This piece joins a gear to the driven axle in each foot of a toy robot and lets it slip when a child holds the wheels: 200,000 a year. Along the axle, z is measured from the middle of a case whose inner faces are at ±7.9 mm. The 3 mm steel axle can be knurled, and has a collar 4.4 mm across from z = -7.6 to -6.4. The acetal gear has a 6.35 mm bore, and in its face at z = 6.2 four radial notches, 0.45 mm deep with 60° flanks, between radii of 4.3 and 6.5 mm. A spring 8 mm across pushes the gear toward +z with 9 N; its other end, at z = -6.5, rests on a push-on washer with a 5.88 mm hole. Slip has to begin at 0.11 N m.

The hub has to hold the axle fast, let the gear turn and slide on it, and keep the spring's force to itself. PA6 suits the acetal gear that slides on it.

It is a sleeve 15.2 mm long with a flange 13.2 mm across. Under the flange stand four dogs, 0.45 mm high with 60° flanks, which fill the notches. At a friction of 0.1 they let go at 9 N × 5.4 mm × tan 65.7° = 0.11 N m.

The sleeve tapers from 6.2 mm at the flange to 5.9 at the far end, where the washer grips. The spring therefore pushes between washer and flange and never on the case.

The bore is 0.04 mm under the axle over 5.6 mm, and clear beyond. At slip the knurl there sees 73 N on 53 mm², or 1.4 MPa. A recess in the end takes the collar, which sets the hub's place as it is pressed on. The mould parts at the flange's face.

CAD program (CadQuery, mm):

```python
"""Axle hub."""

import math
import cadquery as cq


def tan(degrees):
    return math.tan(math.radians(degrees))


RIB_DRAFT = 0.6  # degrees, on ribs, bosses and bores
SNUG = 0.04
DOGS = 4
DOG_FLANK = 60
AXLE_D = 3
AXLE_COLLAR = (4.4, -7.6, -6.4)
AXLE_CLUTCH = dict(seat=6.2, radius=6.6, face=6.3, dogs=(4.4, 6.4), rise=0.45)
AXLE_GRIP = 2


def clutch_dogs(clutch):
    """Ridges along radii under a hub's flange."""
    (start, end), tip, top = clutch["dogs"], clutch["face"] - clutch["rise"], clutch["face"] + 0.3
    narrow, wide = 0.5, 0.5 + (top - tip) / tan(DOG_FLANK)
    ridge = (
        cq.Workplane("YZ")
        .workplane(offset=start)
        .polyline([(narrow, tip), (wide, top), (-wide, top), (-narrow, tip)])
        .close()
        .extrude(end - start)
    )
    return [ridge.rotate((0, 0, 0), (0, 0, 1), 360 * k / DOGS) for k in range(DOGS)]


(collar, start, stop), hole, face, flange, seat = AXLE_COLLAR, (AXLE_D - SNUG) / 2, AXLE_CLUTCH["face"], AXLE_CLUTCH["radius"], AXLE_CLUTCH["seat"] / 2
slim = seat - (face - start) * tan(RIB_DRAFT)

result = (
    cq.Workplane("XZ")
    .polyline([
        (collar / 2 + 0.1, start), (slim - 0.22, start), (slim, start + 0.3), (seat, face),
        (flange, face), (flange, -start - 0.2), (2.6, -start - 0.2), (2.6, -start),
        (hole, -start), (hole, AXLE_GRIP), (hole + 0.1, stop + 0.3), (hole + 0.3, stop),
        (collar / 2 + 0.1, stop),
    ])
    .close()
    .revolve(360, (0, 0, 0), (0, 1, 0))
)
for dog in clutch_dogs(AXLE_CLUTCH):
    result = result.union(dog)
```
